A robot's hose and three cables hang in loops beside its forearm and swing as it moves. This part keeps them from rubbing on the forearm's side.

- Datum: the underside of a 5 mm steel plate on top of the forearm, and the forearm's middle plane.
- The plate has two M5 threads, 70 mm apart along the arm, 152 mm from the middle plane.
- The loops hang as far as 217 mm below the plate, at least 165 mm from the middle plane.
- Along the arm they reach from some 110 mm behind the rear thread to 110 mm ahead of the front one.
- Screw heads on the forearm's side stand out to 125 mm.
- Load: cables knocking with some 10 N.
- It has to come off easily, as it hides a service cover.
- One for each robot, 400 a year.

What's needed is a smooth wall between 125 mm, where the screw heads end, and the cables at 165. One bent sheet does it: a tab of 98 x 30 mm under the plate, and a leg that hangs from it.

The bend, 4.5 mm inside, puts the leg's inner face at 126.5 mm, just clear of the heads. A press brake holds its angle to about 1 degree, though, which is over 3 mm at the lower heads, 195 mm down. So the bend is drawn and ordered at 89 ± 1 degrees between tab and leg, which lets the leg lean only toward the cables. The leg ends 225 mm below the plate, 8 mm lower than the deepest loop.

Along the arm a wall no longer than the tab is too short. It ends 15 mm ahead of the front thread, where the loops reach 110, so lines that swing in can pass it or chafe on its edge. So the leg widens, 6 mm below the bend, to 115 mm beyond each thread, 300 mm in all. The wall's corners are rounded by 10 mm and its edges by 1 mm, so that a line slides over them.

It is 3 mm of 5052 aluminium, laser-cut, rounded at the wall's edges, bent once and powder-coated. A knock of 10 N at the foot bends the widened leg by about 1.5 mm in the middle and some 3 mm at a corner; 2 mm sheet would bend over three times as far. At 89 degrees the lower screw heads are nearly 5 mm away, so the leg stays clear of them; at 90 it may just touch them.

Two M5 screws through the tab hold it, and taking them out frees the cover behind.

The model, in CadQuery:

```python
"""Loop guard. Keeps the tool lines off the forearm's side.

x runs along the arm toward the wrist, y outward from its middle plane, z up. z = 0 is the tab's underside, 3 mm below the plate's.
"""

import math
import cadquery as cq

BEND = 1.5  # inside radius of a bend, in sheet thicknesses
CLEAR = {5: 5.5}

THICKNESS = 3
GUARD_SCREWS = [(385, 152), (455, 152)]
FOLD = -91  # leaves 89 degrees between tab and leg; ordered to within 1 degree, the leg leans only toward the cables
# The wall reaches 115 beyond each screw, and starts 6 below the bend. Its corners: along the bend from the front end, and down the leg
WALL_CORNER, WALL_EDGE = 10, 1

tab = (
    cq.Workplane("XY")
    .moveTo(421, 149)
    .rect(98, 30)
    .pushPoints(GUARD_SCREWS)
    .circle(CLEAR[5] / 2)
    .extrude(THICKNESS)
)

radius = BEND * THICKNESS
bend = (
    cq.Workplane("XZ", origin=(372, 134, 0))
    .rect(98, THICKNESS, centered=False)
    .revolve(abs(FOLD), (0, -radius), (98, -radius))
)

# The leg and the wall are drawn flat, x along the bend from the front end and y down the leg
leg = cq.Workplane("XY").box(98, 20, THICKNESS, centered=False)  # as wide as the tab, and runs into the wall
wall = (
    cq.Workplane("XY")
    .box(300, 212, THICKNESS, centered=False)
    .translate((-100, 6, 0))
    .edges("|Z")
    .fillet(WALL_CORNER)
    .faces("<Z or >Z")
    .edges()
    .fillet(WALL_EDGE)
)

turn = math.radians(abs(FOLD))
leg_plane = cq.Plane(
    origin=(470, 134 - radius * math.sin(turn), radius * (math.cos(turn) - 1)),
    xDir=(-1, 0, 0),
    normal=(0, -math.sin(turn), math.cos(turn)),
)
flap = cq.Workplane(obj=leg.union(wall).val().moved(leg_plane.location))

result = tab.union(bend).union(flap)
```
